- Carries the worm that turns a camera axis, and the pulley that drives it.
- Datum: the middle of the worm's thread, which reaches 16 mm each way; y along the shaft.
- Bearings 12 × 28 × 8 mm fill y = −66 to −58 and 45 to 53. They take thrust both ways.
- The worm is bored 14 mm and reaches from −28 to 16. A 4 mm cross pin passes it at −22.
- The pulley is bored 10 mm and reaches from 65 to 84; its set screw is at 80.5.
- Torque: 4.2 N m.
- Worst case, when a brake falls at speed: 1,850 N thrust, acting 12 mm off the axis, with 800 N sideways at the datum.
- Greased mesh, otherwise dry; 12 a year.

The weakest section is the 14 mm seat where the 4 mm pin crosses it. The front bearing can push with about 550 N, 40 mm away: 22 N m on 138 mm³, or 160 MPa. That calls for a strong steel, so it is 42CrMo4.

The 150 mm shaft steps from 12 to 14 to 17 mm, then down to 12 and 10 mm. The worm goes on from the front and stops against the 17 mm collar. The collar takes thrust one way and the pin the other.

The front bearing has only a 1 mm shoulder to push on. I break its edge by just 0.1 mm. The corner of the bearing's own bore takes another 0.3 mm, which leaves 24 mm² and 76 MPa; the steel bears that easily. A usual 0.5 mm chamfer would take two thirds of that face.

The last 12 mm have a flat for the pulley's set screw. The shaft is turned, its journals and worm seat are ground, and it is oiled.

CAD program (CadQuery, mm):

```python
"""Worm shaft. It is drawn along z, which is the brief's y, from the same datum."""

import cadquery as cq

LEAD_IN, PRESS, SLIDE = 0.5, 0.02, 0.03  # PRESS tightens the pin's hole and eases the worm's seat; SLIDE eases the pulley's seat
THRUST_BREAK = 0.1  # on a low shoulder that a bearing thrusts against
WORM_BEARING = (12, 17.1, 28, 8)
WORM_FRONT, WORM_REAR, WORM_HALF, PULLEY_Y, PULLEY_W, PULLEY_HUB, PULLEY_BORE = -58, 45, 16, 65, 12, 7, 10
WORM_END = PULLEY_Y + PULLEY_W + PULLEY_HUB
WORM_BORE = 14
WORM_JOURNAL = WORM_BEARING[0] + 0.01
WORM_PIN = (4, 20)
WORM_PIN_Y = -22

journal_r = WORM_JOURNAL / 2
worm_r = (WORM_BORE - PRESS) / 2
collar_r = 17 / 2
pulley_r = (PULLEY_BORE - SLIDE) / 2

# The (r, z) line of the shaft, with a chamfer on each proud corner
profile = [
    (0, WORM_FRONT - 8),
    (journal_r - LEAD_IN, WORM_FRONT - 8),
    (journal_r, WORM_FRONT - 8 + LEAD_IN),
    (journal_r, WORM_FRONT),
    (worm_r - THRUST_BREAK, WORM_FRONT),
    (worm_r, WORM_FRONT + THRUST_BREAK),
    (worm_r, WORM_HALF),
    (collar_r - LEAD_IN, WORM_HALF),
    (collar_r, WORM_HALF + LEAD_IN),
    (collar_r, WORM_REAR - LEAD_IN),
    (collar_r - LEAD_IN, WORM_REAR),
    (journal_r, WORM_REAR),
    (journal_r, WORM_REAR + 9 - LEAD_IN),
    (journal_r - LEAD_IN, WORM_REAR + 9),
    (pulley_r, WORM_REAR + 9),
    (pulley_r, WORM_END - LEAD_IN),
    (pulley_r - LEAD_IN, WORM_END),
    (0, WORM_END),
]
shaft = cq.Workplane("XZ").polyline(profile).close().revolve(360, (0, 0, 0), (0, 1, 0))

# Cross hole for the worm's pin
pin_hole = (
    cq.Workplane("YZ", origin=(0, 0, WORM_PIN_Y))
    .circle((WORM_PIN[0] - PRESS) / 2)
    .extrude(WORM_BORE / 2, both=True)
)

# Flat for the pulley's screw
flat = cq.Workplane("XY", origin=(PULLEY_BORE / 2 - 0.5, 0, WORM_END - PULLEY_W)).box(
    PULLEY_BORE, 2 * PULLEY_BORE, PULLEY_W, centered=(False, True, False)
)

result = shaft.cut(pin_hole).cut(flat)
```
